Behind a painting robot's forearm, a cast cover encloses three servo motors. We need the seal between the two castings. It keeps air at up to 5 kPa in and solvent vapour out.

Use the forearm's roll axis as datum, y across and z up. Both milled rims share one symmetric outline. Its right half runs through (56, -90), (85, -73), (92, -68), (92, 88), (85, 100) and (56, 112) mm, with 5 mm corner radii; the left half mirrors it. The cover's rim is 5 mm wide and grows inward round the screws. Four M6 screws stand at (±81, 74) and (±81, -22). The cover is a stiff shell about 150 mm deep, so its rim hardly bends between them.

The seal should not show outside. It is disturbed only when a motor is changed. Quantity: 200 yearly.

Only four screws squeeze a joint about 700 mm round, so the seal must be soft and narrow. I choose NBR sheet of 40 Shore A, 1.5 mm thick, which stands the grease of the nearby gears. The ketones, esters and aromatics in paint swell it, but from outside they reach only its thin edge; look there whenever the cover is off, and renew a swollen gasket. The band is 7 mm wide. It starts 0.5 mm inside the castings' outline, out of sight, and ends 2.5 mm beyond the inner edge of the cover's rim, so a slightly shifted cast wall still lands on rubber.

At each screw the band swells into a lobe of 11 mm radius round a 6.6 mm hole. That leaves 7.7 mm of rubber on the inside and 7.2 mm toward the edge. The screws also keep the gasket from creeping once the cover is on.

The long stretches over the top and bottom rely on the deep cover's stiffness, so they are where a leak test should look first. Laser cutting handles the many-sided outline without a die.

The model, in CadQuery:

```python
"""Motor gasket, drawn flat: x here is the brief's y, and y is its z. The origin is on the roll axis, and z runs forward from the cover's rim."""

import cadquery as cq

HOUSING_HALF = 92
HOUSING_ROWS = ((HOUSING_HALF, -68, 88), (85, -73, 100), (56, -90, 112))  # half width, bottom, top


def twin(half):
    """An outline that is symmetric about its v axis."""
    return half + [(-u, v) for u, v in reversed(half)]


CLEAR = {6: 6.6}
COVER_WALL = 6
GASKET = 1.5

HOUSING_RIM = twin([(half, z) for half, z, _ in HOUSING_ROWS[::-1]] + [(half, z) for half, _, z in HOUSING_ROWS])
holes = [(s * 81, z) for z in (74, -22) for s in (1, -1)]


def plan(inset, r):
    """The housing's rim, set in by inset, with corners rounded to r."""
    return (
        cq.Workplane("XY")
        .polyline(HOUSING_RIM)
        .close()
        .offset2D(-inset, "intersection")
        .extrude(GASKET)
        .edges("|Z")
        .fillet(r)
    )


def lasered(d):
    return cq.Workplane("XY").workplane(offset=-1).pushPoints(holes).circle(d / 2).extrude(GASKET + 2)


opening = plan(COVER_WALL + 1.5, 3).cut(lasered(22))
gasket = plan(0.5, 4.5).cut(opening).cut(lasered(CLEAR[6]))

result = gasket
```
